- Inner link of a folding wafer arm; 600 a year.
- Datum: shoulder axis at the link's underside. The elbow is at x 160.
- Shoulder: a drive ring below, with twelve M3 screws on a 109 circle and a pilot of 102.
- Elbow: a crossed roller bearing, 65 outside and 10 wide, lower face at z 21.5. A ring below clamps it with six M3 screws on a 70.5 circle.
- Floor: a plate closes the link from below and carries the elbow's fixed post. It takes seven M2.5 screws: at (42, ±54.3), at (108, ±49.4), and 42.4 from the elbow's axis at 0 and ±70°. Two dowels of 3 at (160, ±42.4) keep the post on the bearing's axis.
- Inside: a belt 15 wide at z 10.5, between pulleys 85 and 42 across. Two idlers screw up at (97.5, ±28.7). A hose of 3 runs under the roof to a clip at x 68, then down between the belt's runs to the foot of the elbow's post.
- The next link turns above z 34, with a groove of 80 mean diameter for a sealing rib. Farther than 60 from the elbow's axis, hexagons and screw heads under it hang to z 31.5.
- The other arm's axis is 120 away, with an equal link.
- Tilting load: about 16 N m at the shoulder, 10 at the elbow.
- Wafers pass above; the top must shed and hold no dirt.
- A jig that sets the arm's zero enters the top with three pins of 3, at (-53.5, 0) and (27, ±53.5).

A tub that opens downward leaves the top without joints or screws. Only the jig's three holes, 3 across and 4 deep, break it, and left open they would hold dirt under the wafers. So a flush plug of FKM rubber, 3.2 across and 3.5 long, closes each: squeezed to 3 across, it grows to 3.5 × 3.2² / 3² = 4.0 long and fills the hole. It is pressed in beside a needle, which lets the air out and is then drawn. It is pricked out only for the jig, and a new one takes its place. The link is milled from 6061, nearly all from below in one set-up, so bearing seat and pilot agree.

At the shoulder it is 116 wide, which leaves 4 between the two arms. The walls are 7 thick, with the 109 screw circle in their middle. Where the hollow runs on toward the elbow, pillars 7 across carry the screws instead.

The link is 30 high with a 3 roof. Two walls and the roof give about 64,000 mm⁴ near the shoulder: 16,000 × 20.7 / 64,000 = 5 MPa. Stiffness, not strength, sets the section.

At the elbow a boss rises to 33, 1 below the next link, and carries the rib. The bearing's seat is 9.75 deep, so the bearing stands 0.25 proud and the clamp ring surely presses it.

The model, in CadQuery:

```python
"""First link. A tub that opens downward, with the seat of the elbow's bearing under its boss."""

import math
import cadquery as cq

CENTRE = [(0, 0)]


def polar(radius, angle, about=(0, 0)):
    return about[0] + radius * math.cos(math.radians(angle)), about[1] + radius * math.sin(math.radians(angle))


def circle_of(diameter, count, start=0, about=(0, 0)):
    return [polar(diameter / 2, start + 360 * k / count, about) for k in range(count)]


def grid(xs, ys):
    return [(x, y) for x in xs for y in ys]


def pair(offset, middle=0):
    return middle - offset, middle + offset


PITCH = {2.5: 0.45, 3: 0.5, 4: 0.7, 5: 0.8, 6: 1}
GRIP = 0.02
REAMING = 0.2  # the drill before a reamer is this much smaller
ARM_PIN_D, ARM_PIN_LENGTH = 3, 10  # the dowels that keep an arm's line; each stands half in either part
NIP = 0.25  # a crossed roller bearing stands this proud of its seat, so that the clamp ring also presses one that is 0.1 under width; screws at 0.4 N m
LEAD_IN = 0.5  # chamfer on bores and spigots
CORNER = 3.5  # inside corners of milled pockets
LABYRINTH_RIB, LABYRINTH_HIGH = 1.5, 2  # at each arm joint a rib runs in a groove without touching
BEARING_OD, BEARING_WIDTH, BEARING_LIP, BEARING_BOLTS = 65, 10, 58, 70.5  # crossed rollers, size 4010
BELT_PITCH, BELT_BACK, BELT_FACE = 5, 1.17, 16  # HTD5, 15 wide
LINK = 160
ELBOW = (LINK, 0)
FIRST_HEIGHT, SHOULDER_RADIUS, FIRST_END_RADIUS, FIRST_STRAIGHT, FIRST_EDGE = 30, 58, 46, 72, 2
ELBOW_BOSS = 2 * (FIRST_END_RADIUS - FIRST_EDGE)  # inside the rounded edge
BOSS_TOP = 33  # of the elbow's boss
FIRST_WALL, ROOF = 7, 3
ELBOW_SEAL = 80
RING_BOLTS = 109
RING_SCREWS = circle_of(RING_BOLTS, 12, 15)
JIG_D, JIG_DEPTH, JIG_HOLES = 3, 4, [(-53.5, 0), *grid([27], pair(53.5))]  # for the pins of the arm's zero jig; at all other times a flush rubber plug, 3.2 x 3.5, fills each
FLOOR_SCREWS = grid([42], pair(54.3)) + grid([108], pair(49.4))
PAD_SCREWS, PAD_PINS = ([polar(42.4, a, ELBOW) for a in angles] for angles in ((-70, 0, 70), pair(90)))
SHOULDER_TEETH, ELBOW_TEETH, FIRST_BELT, FIRST_BELT_Z = 54, 27, 107, 10.5  # the belt pulls 126 N at the reducer's rated torque
BEARING_Z = 21.5
IDLER_X, IDLER_ROLLER, IDLER_THROW = 95, 32, 2.5
IDLER_BOSS, IDLER_SCREW, IDLER_THREAD = 17, 4, 7.2
IDLER_GAP = 0.5
LOFT_END, LOFT_CORNER = 87, 18


def rod(d, z0, z1, at=CENTRE):
    """Cylinders between two levels."""
    return cq.Workplane("XY", origin=(0, 0, z0)).pushPoints(at).circle(d / 2).extrude(z1 - z0)


def tap(size, z, depth, at=CENTRE):
    """Blind tapped holes upward from level z; the drill goes two pitches further."""
    return rod(size, z, z + depth, at).union(rod(size - PITCH[size], z, z + depth + 2 * PITCH[size], at))


def dowel_holes(d, z, depth, at):
    """Reamed blind holes; the drill goes 1 further and leaves its point."""
    drill = round(d) - REAMING
    end = z + depth + 1
    hole = (
        cq.Workplane("XZ")
        .polyline([(0, z), (d / 2, z), (d / 2, z + depth), (drill / 2, z + depth), (drill / 2, end), (0, end + 0.3 * drill)])
        .close()
        .revolve(360, (0, 0, 0), (0, 1, 0))
        .val()
    )
    return cq.Workplane("XY").pushPoints(at).eachpoint(lambda place: hole.moved(place))


def wraps(wheels):
    """A band runs anticlockwise round wheels (x, y, radius; negative for one outside it): the angle at which it meets each, and its wrap."""
    leaves = [math.degrees(math.atan2(b[1] - a[1], b[0] - a[0]) - math.acos((a[2] - b[2]) / math.dist(a[:2], b[:2]))) for a, b in zip(wheels, wheels[1:] + wheels[:1])]
    return [(leaves[k - 1], (leaves[k] - leaves[k - 1]) % math.copysign(360, wheel[2])) for k, wheel in enumerate(wheels)]


def hull(*wheels):
    """The closed outline of a band round these wheels."""
    outline = cq.Workplane("XY")
    for k, ((x, y, r), (meets, wrap)) in enumerate(zip(wheels, wraps(wheels))):
        start, middle, end = [polar(r, meets + wrap * f, (x, y)) for f in (0, 0.5, 1)]
        outline = outline.lineTo(*start) if k else outline.moveTo(*start)
        outline = outline.threePointArc(middle, end)
    return outline.close()


def pitch_radius(teeth):
    return teeth * BELT_PITCH / (2 * math.pi)


def belt_length(wheels):
    following = wheels[1:] + wheels[:1]
    return sum(
        math.radians(wrap) * a[2] + math.sqrt(math.dist(a[:2], b[:2]) ** 2 - (a[2] - b[2]) ** 2)
        for a, b, (_, wrap) in zip(wheels, following, wraps(wheels))
    )


def idler_offset(teeth, first, second, centres):
    """A pulley at the origin, a second on +x, and an idler on the back of each run: how far from the middle the idlers make the belt taut."""
    near, far = (0, 0, pitch_radius(first)), (centres, 0, pitch_radius(second))
    roller = IDLER_ROLLER / 2 + BELT_BACK
    tight, slack = roller, min(near[2], far[2]) + roller
    for _ in range(30):
        y = (tight + slack) / 2
        wheels = (near, (IDLER_X, -y, -roller), far, (IDLER_X, y, -roller))
        tight, slack = (y, slack) if belt_length(wheels) > teeth * BELT_PITCH else (tight, y)
    return y


IDLER_SCREWS = grid([IDLER_X + IDLER_THROW], pair(idler_offset(FIRST_BELT, SHOULDER_TEETH, ELBOW_TEETH, LINK)))


def bearing_seat():
    """The outer ring of a crossed roller bearing goes in from below, against a lip."""
    mouth, shoulder = BEARING_Z + NIP, BEARING_Z + BEARING_WIDTH
    return (
        cq.Workplane("XZ", origin=(*ELBOW, 0))
        .polyline([
            (0, mouth),
            (BEARING_OD / 2 + LEAD_IN, mouth),
            (BEARING_OD / 2, mouth + LEAD_IN),
            (BEARING_OD / 2, shoulder),
            (BEARING_LIP / 2, shoulder),
            (BEARING_LIP / 2, BOSS_TOP),
            (0, BOSS_TOP),
        ])
        .close()
        .revolve(360, (0, 0, 0), (0, 1, 0))
    )


def first_outline(inset=0):
    waist = (FIRST_STRAIGHT, 0, SHOULDER_RADIUS - inset)
    return hull((0, 0, SHOULDER_RADIUS - inset), waist, (*ELBOW, FIRST_END_RADIUS - inset), waist)


def first_loft():
    """The hollow above the level of the elbow's bearing."""
    wall = SHOULDER_RADIUS - FIRST_WALL
    return hull((0, 0, wall), *[(LOFT_END - LOFT_CORNER, y, LOFT_CORNER) for y in pair(wall - LOFT_CORNER)])


roof, wall = FIRST_HEIGHT - ROOF, SHOULDER_RADIUS - FIRST_WALL
idler_face = FIRST_BELT_Z + BELT_FACE / 2 + IDLER_GAP

# the tub, with posts for the ring's screws
link = (
    first_outline().extrude(FIRST_HEIGHT)
    .cut(first_outline(FIRST_WALL).extrude(BEARING_Z + NIP))
    .cut(first_loft().extrude(roof))
    .union(rod(FIRST_WALL, 0, roof, [at for at in RING_SCREWS if at[0] > 0]))
)
link = (
    link.edges("|Z")
    .filter(lambda e: 1 < e.Center().x < wall and abs(abs(e.Center().y) - wall) < 1e-4)
    .fillet(CORNER)
)
link = link.faces(">Z").edges().fillet(FIRST_EDGE)

# the elbow's boss, its labyrinth rib and the bearing's seat
rib = (
    cq.Workplane("XY", origin=(*ELBOW, BOSS_TOP))
    .circle((ELBOW_SEAL + LABYRINTH_RIB) / 2)
    .circle((ELBOW_SEAL - LABYRINTH_RIB) / 2)
    .extrude(LABYRINTH_HIGH)
)
link = (
    link.union(rod(ELBOW_BOSS, FIRST_HEIGHT, BOSS_TOP, [ELBOW]))
    .union(rib)
    .cut(bearing_seat())
    .cut(tap(3, BEARING_Z, 6.5, circle_of(BEARING_BOLTS, 6, 0, ELBOW)))
)

# the idlers' bosses
link = (
    link.union(rod(IDLER_BOSS, idler_face, roof, IDLER_SCREWS))
    .cut(tap(IDLER_SCREW, idler_face, IDLER_THREAD, IDLER_SCREWS))
)

# screws and pins
link = (
    link.cut(tap(3, 0, 7, RING_SCREWS))
    .cut(tap(2.5, 0, 6.5, FLOOR_SCREWS + PAD_SCREWS))
    .cut(dowel_holes(ARM_PIN_D - GRIP, 0, ARM_PIN_LENGTH / 2, PAD_PINS))
    .cut(rod(JIG_D, FIRST_HEIGHT - JIG_DEPTH, FIRST_HEIGHT, JIG_HOLES))
)

result = link
```
